A shelf in a kitchen cabinet is welded to the bulkhead along its rear edge and needs support near the front. Please design the hanger: two per cabinet, 600 a year.

With x from the cabinet's middle, y from its front and z from the floor, the shelf's top is at z = 424 and reaches forward to y = 130. The tray above has its underside at z = 645. The hangers stand at x = ±310, with their front at y = 140.

A full 10 L tub puts 110 N on the shelf, off centre. With the shelf's own weight, the busier hanger carries about 60 N. Tubs get bumped against it when they are changed. Pump boxes have walls at x = ±330 from z = 472 upward. Sauce spills are wiped off daily.

Sixty newtons in tension would barely load a thin strap, but a strap would bend at the first knock from a tub. I therefore fold a channel from 1.5 mm 304 sheet. It is 38 mm wide with 15 mm flanges and 221 mm long, the full distance from shelf to tray. Its section is about 95 mm², so the pull gives 0.6 MPa, and stiffness is what the flanges are for.

The width is set by the pump box: half of 38 mm ends at x = 329, 1 mm short of the wall. The smooth web faces the front, where tubs touch it and a cloth wipes it; the flanges point to the rear.

Both ends are cut square and welded, so there are no holes or screws to trap sauce. The plain channel is symmetrical, and one piece serves left and right.

CAD program (CadQuery, mm):

```python
"""Shelf hanger: x from its own middle, y from its front toward the rear, z from the shelf's top."""

import cadquery as cq

SHEET = 1.5
TRAY = 645
SHELF_Z = 424
HANGER_W = 40

w = HANGER_W / 2 - 1
height = TRAY - SHELF_Z

# Folded sheet with an inside radius of one gauge
inside = (
    cq.Workplane("XY", origin=(0, SHEET, 0))
    .box(2 * (w - SHEET), 15 - SHEET, height, centered=(True, False, False))
    .edges("|Z and <Y")
    .fillet(SHEET)
)
hanger = (
    cq.Workplane("XY")
    .box(2 * w, 15, height, centered=(True, False, False))
    .edges("|Z and <Y")
    .fillet(2 * SHEET)
    .cut(inside)
)

result = hanger
```
